- Rear end plate of a lamp's trough shade. It joins the shade's sheet to the bush on which the shade turns.
- Datum: the turning axis, square to the plate.
- Sheet: 1 mm brass. Inside, it is a half round of 20 mm radius over the axis, with straight sides going down to 25 mm below it.
- Bush: brass, on the axis, with a spigot 16.9 mm across and a 20 mm shoulder that rests on the plate's inner face. The spigot's length follows the plate.
- All joints are permanent and made by torch in a jig.
- When the lamp is carried by the far end of its shade, 45 N acts 146 mm out from this plate.
- Make 3,000 a year.

All of the shade's load passes through this plate, 45 x 146 = 6,600 N mm at worst, so it is much thicker than the sheet round it: 3 mm. That also gives the brazed joint a lap of three sheet thicknesses, and the bush's spigot the same depth.

It is laser-cut flat from C260 brass and needs no forming. The outline repeats the shade's inside with 0.05 mm to spare: 19.95 mm radius over the axis, the same half width down the sides, and a lower edge level with the sheet's at 25 mm. The hole is 17 mm, again 0.05 mm clear all round the spigot. Silver braze is drawn into gaps of that size, and they hold the parts true in the jig. Brass on brass takes one filler and one lacquer.

CAD program (OpenSCAD, mm):

```openscad
// Shade back.

$fn = 192;

shade_w = 42;
shade_skirt = 25;
hood_t = 1;
end_t = 3;
braze_gap = 0.05;
end_r = shade_w / 2 - hood_t - braze_gap;
swivel_hole = 17;

eps = 0.01;

// The shade's section: a half round about the turning axis, on straight sides.
module arch(r) {
    circle(r);
    translate([-r, -shade_skirt])
        square([2 * r, shade_skirt]);
}

difference() {
    linear_extrude(end_t)
        arch(end_r);
    translate([0, 0, -eps])
        cylinder(d = swivel_hole, h = end_t + 2 * eps);
}
```
